- A telescopic boom on a drill rig is a square steel tube, 300 outside with a 12.5 wall. This part closes its rear end and joins it to the two lugs of the boom's pivot.
- Datum: the tube's axis.
- The lugs are upright plates, 50 thick and 300 high at the foot, with their inner faces 70.5 each side of the axis. They are welded on from behind.
- The lift cylinders push the boom forward, so the lugs pull. Allow 680 kN on each, as if both cylinders reached their worst load at once.
- On the drill booms, a twin hose 20 across has to enter the tube between the lugs, 95 above the axis, with its fittings.
- Outdoors and underground, with constant shaking.
- 120 a year.

The lugs don't line up with the tube's side walls, so something has to spread each lug's 680 kN into the tube. A thick plate does it: S355, 330 × 330 × 30, cut from plate and welded.

Each lug's outer face ends 17 short of the tube's side wall. Shear over that step is low: 680,000/(300 × 30) = 76 MPa. Bending isn't: it is 23 to the middle of the wall, and if the side wall took the whole pull, the plate would see 680,000 × 23/(300 × 30²/6) = 348 MPa, which is its yield. The lugs' height saves it. Their ends stand over the tube's top and bottom walls and pull on them straight through the plate. Spread at 45° through the plate, each end draws on 50 + 2 × 30 = 110 of wall, so the two ends can take 2 × 110 × 12.5 × 355 = 976 kN before the walls yield. A thin cap would bend there and tear its weld. The pull crosses the plate's thickness, where ordinary rolled plate can tear in layers beneath its welds, so the S355 is ordered in quality Z35 to EN 10164.

The plate is 15 larger than the tube all round. That gives a ledge for the weld outside the tube, and the corners are rounded to 35 to follow it. A fillet alone won't do: with a leg of 12.5 its throat is 8.8, and at the lugs' ends it could see 680,000/(2 × 110 × 8.8) = 351 MPa. So the tube's end is bevelled and welded through its full wall, with a fillet on top.

A 70 mm hole, 95 above the axis, lets the hose and its fittings through. It lies between the lugs, 35 clear of each, so it takes nothing from the sections that carry the pull. All booms get the hole, so that there is one piece to cut.

The part in CadQuery (millimetres):

```python
"""Boom butt. The tube's axis is z, and y is up; the lugs stand on the face at z = 0 and the tube on the other."""

import cadquery as cq

BUTT_T = 30

piece = (
    cq.Workplane("XY")
    .rect(330, 330)
    .extrude(BUTT_T)
    .edges("|Z")
    .fillet(35)
)
holes = cq.Workplane("XY").center(0, 95).circle(70 / 2).extrude(BUTT_T)  # hoses of the telescope cylinder

result = piece.cut(holes)
```
